Design the underside cover of a 100 g quadcopter. Origin midway between the motors, y rearward, z from the floor.

- Hull's lower edge, z = 14: inside 37.8 wide, y = -38.4 to 35.9, corner radii 10.9 front, 12.9 rear.
- Hull bosses for 1.4 screws, faces at z = 15.4: (±15.6, -22.4), (±13.3, 29.6).
- It carries a sensor board, underside z = 14.9, screws at (±7.2, 0). A 4.6 lens reaches down to z = 10.9 at (-0.5, 3.9); a range sensor looks down at (6.3, 4.4).
- Status light passes at (0, 11), 2.8 across.
- A chip's 12.8 square shield at (0, 20.6) sheds 0.8 W.
- Cables hang to z = 12.4.
- Keep x = ±10.5 free ahead of y = -31 for a swinging camera. Its bracket has two spurs at x = ±11.5, y = -37.2 to -35, undersides z = 15.2; support up to 5 N on each.

Stay 8 above the floor. 50,000 a year.

Everything here hangs on depth. The cables reach down to z = 12.4, so the inner floor lies at 11.6 and the outside at 10.6. The flanks slope up from this flat to a rim that stands 1.1 inside the hull with 0.15 of play. That rim, 1 thick, ends 0.1 under the bracket's spurs and supports them.

Moulded PC-ABS suits a thin dish with many openings. The four screws sit in deep recesses, so their heads bear on 1 mm of floor right against the hull's bosses. Two posts carry the sensor board. The lens gets a 5.4 hole and ends 0.3 inside the outer face, where the floor can't scratch it. The range sensor has a 5.6 x 4.4 window.

Twelve slots, 1.2 wide, give about 125 mm² of vent. Four of them lie directly under the hot shield, and two just beside it. The mould is gated on the outer underside, where the mark touches nothing.

CAD program (FreeCAD, mm):

```python
"""Belly cover."""

import FreeCAD as App
import Part
from FreeCAD import Vector
from math import cos, radians, sin, tan

RIB_DRAFT = 1.0
SHELL = 1.0  # the cover's wall
PCB = 0.8
SCREW_D, PILOT, SCREW_CLEAR, HEAD_CLEAR, BOSS_D = 1.4, 1.1, 1.6, 3.1, 3.2  # thread-forming screws
HULL_HW, NOSE_Y, TAIL_Y, NOSE_R, TAIL_R = 20, -39.5, 37, 12, 14
KEEL_Z = 14
WALL = 1.1
BELLY_SCREWS = [(s * x, y) for x, y in ((15.6, -22.4), (13.3, 29.6)) for s in (1, -1)]
BELLY_BOSS_Z = 15.4
BELLY_FLAT, BELLY_RIM, BELLY_NOTCH_Y = (10.6, 10.5, -27, 27.5, 6, 6), 15.1, -30.8
VENT_W, VENT_PITCH, VENT_Y = 1.2, 2.8, ((-19, -11), (15, 25))
LIGHT = (0, 11)
LIGHT_D = 2.8
FORK_HUB_X = 10.3
FLOW_Z = 15.7
FLOW_SCREW_X = 7.2
FLOW_EYE = (-0.5, 3.9)
RANGE_EYE = (6.3, 4.4)


def lean(height, angle):
    return abs(height) * tan(radians(angle))


def polar(r, angle, centre=(0, 0)):
    return (centre[0] + r * cos(radians(angle)), centre[1] + r * sin(radians(angle)))


def outline(z, hw, y0, y1, r0, r1):
    """A level outline with round corners, r0 in front and r1 behind."""
    edges, corners = [], [((hw - r0, y0 + r0), r0, -90), ((hw - r1, y1 - r1), r1, 0), ((r1 - hw, y1 - r1), r1, 90), ((r0 - hw, y0 + r0), r0, 180)]
    for (c, r, a), (c2, r2, a2) in zip(corners, corners[1:] + corners[:1]):
        edges.append(Part.Arc(*[Vector(*polar(r, a + k, c), z) for k in (0, 45, 90)]).toShape())
        edges.append(Part.LineSegment(Vector(*polar(r, a + 90, c), z), Vector(*polar(r2, a2, c2), z)).toShape())
    return Part.Wire(edges)


def skin(rows):
    return Part.makeLoft([outline(*row) for row in rows], True, True)


def inset(row, by, z=None):
    return (row[0] if z is None else z, row[1] - by, row[2] + by, row[3] - by, row[4] - by, row[5] - by)


def post(at, d, z0, z1, draft=0.0):
    if not draft:
        return Part.makeCylinder(d / 2, z1 - z0, Vector(*at, z0))
    return Part.makeCone(d / 2, d / 2 - lean(z1 - z0, draft), z1 - z0, Vector(*at, z0))


def pilot(at, z0, z1):
    """The cored hole for a thread-forming screw that enters at z0, with its lead-in."""
    lead_in = Part.makeCone(PILOT / 2, SCREW_D / 2 + 0.1, 0.3, Vector(*at, z0 - 0.3))
    return post(at, PILOT, z1, z0 - 0.3).fuse(lead_in)


def slot(x, y0, y1, width, z):
    """The face of a round-ended slot along y."""
    r = width / 2
    a, b = Vector(x + r, y0 + r, z), Vector(x + r, y1 - r, z)
    c, d = Vector(x - r, y1 - r, z), Vector(x - r, y0 + r, z)
    return Part.Face(Part.Wire([
        Part.LineSegment(a, b).toShape(),
        Part.Arc(b, Vector(x, y1, z), c).toShape(),
        Part.LineSegment(c, d).toShape(),
        Part.Arc(d, Vector(x, y0, z), a).toShape(),
    ]))


BELLY_RIM_ROW = inset((KEEL_Z, HULL_HW, NOSE_Y, TAIL_Y, NOSE_R, TAIL_R), WALL + 0.15)


def belly_recesses():
    return [post(at, HEAD_CLEAR + 0.15, BELLY_FLAT[0], BELLY_BOSS_Z - SHELL, RIB_DRAFT) for at in BELLY_SCREWS]


def flow_pilots():
    return [pilot((s * FLOW_SCREW_X, 0), FLOW_Z - PCB, BELLY_FLAT[0] + 0.6) for s in (1, -1)]


def belly_room():
    rim = BELLY_RIM_ROW
    dish = skin([inset(BELLY_FLAT, 0.2, BELLY_FLAT[0] + SHELL), inset(rim, SHELL, BELLY_RIM - 0.3)])
    return dish.fuse(skin([inset(rim, SHELL, BELLY_RIM - 0.3), inset(rim, SHELL - 0.02, BELLY_RIM + 1)]))


def make_belly():
    """The vented cover under the hull."""
    rim, low = BELLY_RIM_ROW, BELLY_FLAT[0]
    belly = skin([BELLY_FLAT, rim]).fuse(skin([rim, inset(rim, 0.03, BELLY_RIM)]))
    belly = belly.cut(belly_room())

    # screw bosses, kept inside the cover's outer skin
    limit = skin([inset(BELLY_FLAT, 0.1, low + 0.4), inset(rim, 0.1, KEEL_Z + 0.4)])
    limit = limit.fuse(skin([inset(rim, 0.1, KEEL_Z + 0.4), inset(rim, 0.2, KEEL_Z + 3)]))
    bosses = [post(at, HEAD_CLEAR + 1.9, low, BELLY_BOSS_Z, RIB_DRAFT).common(limit) for at in BELLY_SCREWS]
    bosses += [post((s * FLOW_SCREW_X, 0), BOSS_D, low + 0.5, FLOW_Z - PCB, RIB_DRAFT) for s in (1, -1)]
    belly = belly.fuse(bosses).removeSplitter()

    for hole in belly_recesses() + [post(at, SCREW_CLEAR, low, BELLY_BOSS_Z) for at in BELLY_SCREWS] + flow_pilots():
        belly = belly.cut(hole)

    # vents, sensor eyes and light
    depth = SHELL + 0.2
    openings = [slot((i - 2.5) * VENT_PITCH, y0, y1, VENT_W, low).extrude(Vector(0, 0, depth))
                for y0, y1 in VENT_Y for i in range(6)]
    openings.append(post(FLOW_EYE, 2 * 2.7, low, low + depth))
    range_eye = Part.Face(outline(low, 5.6 / 2, -4.4 / 2, 4.4 / 2, 1, 1)).extrude(Vector(0, 0, depth))
    openings.append(range_eye.translated(Vector(*RANGE_EYE, 0)))
    openings.append(post(LIGHT, LIGHT_D, low, low + depth))
    belly = belly.cut(openings)

    notch = Part.makeBox(2 * (FORK_HUB_X + 0.3), BELLY_NOTCH_Y - NOSE_Y, BELLY_BOSS_Z - low,
                         Vector(-FORK_HUB_X - 0.3, NOSE_Y, low))
    return belly.cut(notch).removeSplitter()


result = make_belly()
Part.show(result)
```
